A wire feeder has to hang beside a mast. Its back is flush with the mast's rear face, and this part joins the two from behind. Measured from the centre of the feeder's back:
- Feeder: 135 wide, 185 high, 4 kg, M6 threads at (±45, ±60).
- Mast: 60 mm wide, centre line at x = -105, with a vertical slot for M8 slot nuts in its rear face.
- The feeder's height on the mast must be adjustable.
- Load: a snagged hose pulls with 200 N, square to the feeder's back, at the end of its coupling, 242 mm above the origin.
- The part should not show beyond the feeder's outline on the free side, at the top or at the bottom.
- Hands come near it when wire is changed. Weld spatter, indoor use. 500 a year.

Both faces lie in one plane, so a flat plate does the whole job. It is laser cut from 6 mm mild steel, tumbled to take the edges off for the hands, and powder coated.

The tug sets the thickness. 200 N at 105 mm from the slot gives 21 Nm. Across the two screw holes 142 mm of width is left, so the stress is 21 000 / (142 x 6² / 6) = 25 N/mm². The height of the pull adds 48 Nm of twist, or 48 000 / (142 x 6² / 3) = 28 N/mm² of shear. At 3 mm both would be four times as high, close to yield.

The plate runs from the mast's far edge to 5 mm short of the feeder's side, 197.5 x 160 mm with 8 mm corner radii, and so stays hidden. Covering the mast's full width gives it a broad face to bear on. The two M8 holes stand 110 mm apart, so the feeder cannot tilt, and the slot gives the height adjustment.

The model, in build123d:

```python
"""Feeder plate."""

import math
from build123d import *

CLEARANCE = {2.5: 2.9, 3: 3.4, 4: 4.5, 5: 5.5, 6: 6.6, 8: 9, 10: 11}
DRILL_POINT = 0.3  # of the diameter, at 118 degrees
STAND_SHEET = 6
MAST = 60
MAST_X = 180
FEEDER = (135, 80, 185)
FEEDER_X = 285
UP = (0, 0, 1)


def grid(length, width):
    return [(x, y) for x in (-length / 2, length / 2) for y in (-width / 2, width / 2)]


def path(corners):
    """A closed outline as (x, y, radius of the arc that ends there, positive to the left).
    A corner's third number is a chamfer, or a radius if it is negative."""
    points = []
    for before, corner, after in zip(corners[-1:] + corners[:-1], corners, corners[1:] + corners[:1]):
        here, size = Vector(*corner[:2]), corner[2] if len(corner) > 2 else 0
        if not size:
            points.append((here.X, here.Y, 0))
            continue
        back, on = ((Vector(*other[:2]) - here).normalized() for other in (before, after))
        leg = size if size > 0 else -size / math.tan(math.radians(back.get_angle(on)) / 2)
        first, last = here + back * leg, here + on * leg
        points += [(first.X, first.Y, 0), (last.X, last.Y, math.copysign(size, on.cross(back).Z) if size < 0 else 0)]
    return points


def outline(corners, plane=Plane.XY):
    points = path(corners)
    with BuildSketch(plane) as sketch:
        with BuildLine():
            for start, end in zip(points[-1:] + points[:-1], points):
                if end[2]:
                    RadiusArc(start[:2], end[:2], -end[2])
                elif math.dist(start[:2], end[:2]) > 1e-6:
                    Line(start[:2], end[:2])
        make_face()
    return sketch.sketch


def oblong(x0, x1, y0, y1, corner=0):
    return [(x0, y0, corner), (x1, y0, corner), (x1, y1, corner), (x0, y1, corner)]


def drilled(holes):
    """What the drills, taps and reamers take away."""
    tools = []
    for hole in holes:
        wide, top = (hole.thread or hole.reamed or hole.d) / 2, hole.counterbore[1] if hole.counterbore else 0
        if hole.counterbore:
            profile = [(0, 0), (hole.counterbore[0] / 2, 0), (hole.counterbore[0] / 2, top), (wide, top)]
        elif hole.countersink:
            profile = [(0, 0), (hole.countersink / 2, 0), (wide, hole.countersink / 2 - wide)]
        else:
            profile = [(0, 0), (wide, 0)]
        if hole.through:
            profile += [(wide, hole.depth), (0, hole.depth)]
        else:
            profile += [(wide, hole.thread_depth), (hole.d / 2, hole.thread_depth)] if hole.thread_depth else []
            profile += [(hole.d / 2, hole.depth), (0, hole.depth + DRILL_POINT * hole.d)]
        tool = Solid.revolve(Face(Wire.make_polygon([(r, 0, z) for r, z in profile])), 360, Axis.Z)
        tools.append(Plane(hole.at, z_dir=hole.along).location * Rot(0, 0, 40) * tool)
    return tools


def pierced(corners, *rows):
    """An outline with rows of round holes, each row a diameter and its places."""
    with BuildSketch() as sketch:
        add(outline(corners))
        for d, spots in rows:
            with Locations(*[spot[:2] for spot in spots]):
                Circle(d / 2, mode=Mode.SUBTRACT)
    return sketch.sketch


FEEDER_SCREWS, FEEDER_SLOT_SCREWS = grid(90, 120), [(MAST_X - FEEDER_X, y) for y in (-55, 55)]


def feeder_plate_sketch():
    return pierced(oblong(MAST_X - FEEDER_X - MAST / 2, FEEDER[0] / 2 - 5, -80, 80, -8), (CLEARANCE[6], FEEDER_SCREWS), (CLEARANCE[8], FEEDER_SLOT_SCREWS))


sketch = feeder_plate_sketch()
thickness = STAND_SHEET
holes = ()

with BuildPart() as piece:
    extrude(sketch, thickness, dir=UP)
    if holes:
        add(drilled(holes), mode=Mode.SUBTRACT)

result = piece.part
```
